The door of our 10 kV fuse cabinet has a trapped-key lock. Its upright bolt drops through the eye of a flat keeper on the cabinet, and you are designing the support for that keeper. If it gives way when someone pulls at the locked door, they reach live parts.

Take the bolt's axis as datum. The cabinet's side wall is 103 mm to the right of it and the back of the door jamb, 52 mm wide, 23 mm in front. Both are 2 mm sheet, and the fold between them has a 2 mm inside radius.

The keeper is 30 mm wide and 6 mm thick and runs from the bolt towards the side wall. Its underside is 20 mm below the lock's centre. It has two 8 mm holes for M6 screws, 45 and 85 mm from the bolt, so that it can be set to the lock. 

The lock's body extends 20 mm to each side of the bolt and swings out with the door. Outdoor cabinet, −45 to +40 °C. 300 a year.

A pull on the door pushes the keeper forwards, so its support should be held by more than one thin wall. This is a flat plate, 73 × 46 × 6 mm, set into the corner of jamb and side wall and welded to both. The two welds lie at right angles, and the plate takes the pull in its own plane, where it is stiff.

The corner that points into the cabinet's fold is cut off by 5 mm, which clears the 2 mm radius, so the plate seats against both sheets. The free end stops 30 mm from the bolt's axis. That leaves about 9 mm to the lock's body as the door swings.

Two M6 threads, 45 and 85 mm from the bolt, take the keeper's screws from above. At 6 mm the plate gives them a thread as long as their diameter, and no nut has to be held underneath.

S235 plate welds well to the cabinet's sheet. The outline is laser-cut, the holes are drilled and tapped, and the bracket is painted with the cabinet, threads masked.

The part in CadQuery (millimetres):

```python
"""Keeper bracket. Sits in the corner of jamb and side wall; its origin is on the lock bolt's axis."""

import cadquery as cq

SHEET = 2
HALF = 500
DOOR_OUT = 22
DOOR_LOCK = (395, 1840)
DOOR_BOLT_IN = 45
KEEPER_T = 6
KEEPER_FIX = (45, 85)


tip, wall, jamb = KEEPER_FIX[0] - 15, HALF - SHEET - DOOR_LOCK[0], DOOR_OUT - DOOR_BOLT_IN

result = (
    cq.Workplane("XY")
    .polyline([(tip, jamb), (wall - 5, jamb), (wall, jamb + 5), (wall, -jamb), (tip, -jamb)])
    .close()
    .extrude(KEEPER_T)
    .faces(">Z")
    .workplane(origin=(0, 0, KEEPER_T))
    .pushPoints([(x, 0) for x in KEEPER_FIX])
    .hole(6)
)
```
